Design the blade that a locking bar is pushed against before it is cut to length. It hangs on a 5 mm screw beside a collar, 17.2 mm below the axis of a 20 mm rod, and the operator flips it up by a right angle into the bar's path. There the bar, 16 mm wide on edge, passes 28 to 34 mm behind the rod's axis, with its middle 20 mm below that axis. The bar pushes with up to 100 N parallel to the rod, towards the collar, whose edge lies 10 mm behind the axis. A wave washer under the screw's head keeps the blade as it is flipped, but the rod is the only thing that can stop the swing at either end, and when down the blade must leave the bar's path free; 120 are made a year.

A flat blade does it, laser-cut from 4 mm S235 and blackened. It is 14 mm wide, so its edge passes the rod with 17.2 - 7 - 10 = 0.2 mm to spare.

The head's shape makes the two stops. One corner is rounded to 7 mm about the hinge and swings past the rod; the other stays square. Hanging, the flat top lies on the rod, and flipped up, the long edge does. The 0.2 mm lets the blade go about 9° past square at both ends, so it still catches the upper 7 mm of the bar.

The blade reaches 48 mm from its hinge, well past the bar's far side at 34 mm, and its end is round for the fingers. With the bar about 21 mm beyond the collar's edge, it bends at 100 × 21 / 37.3 = 56 N/mm². The hinge hole is 5.1 mm.

The part in CadQuery (millimetres):

```python
"""Stop flag."""

import math
import cadquery as cq

FLAG_T = 4
FLAG_W = 14
LENGTH_FLAG = (48, 90)


def flag(length, heel):
    """About its hinge, hanging out of the way; by hand it is flipped into the locking bar's path, until heel or edge lies on the rod."""
    r, half = FLAG_W / 2, math.radians(heel / 2)
    return (
        cq.Workplane("YZ")
        .moveTo(-r, r / math.tan(half))
        .lineTo(-r, r - length)
        .threePointArc((0, -length), (r, r - length))
        .lineTo(r, 0)
        .threePointArc(
            (r * math.cos(half), r * math.sin(half)),
            (r * math.cos(2 * half), r * math.sin(2 * half)),
        )
        .close()
        .moveTo(0, 0)
        .circle(5.1 / 2)
        .extrude(-FLAG_T)
    )


result = flag(*LENGTH_FLAG)
```
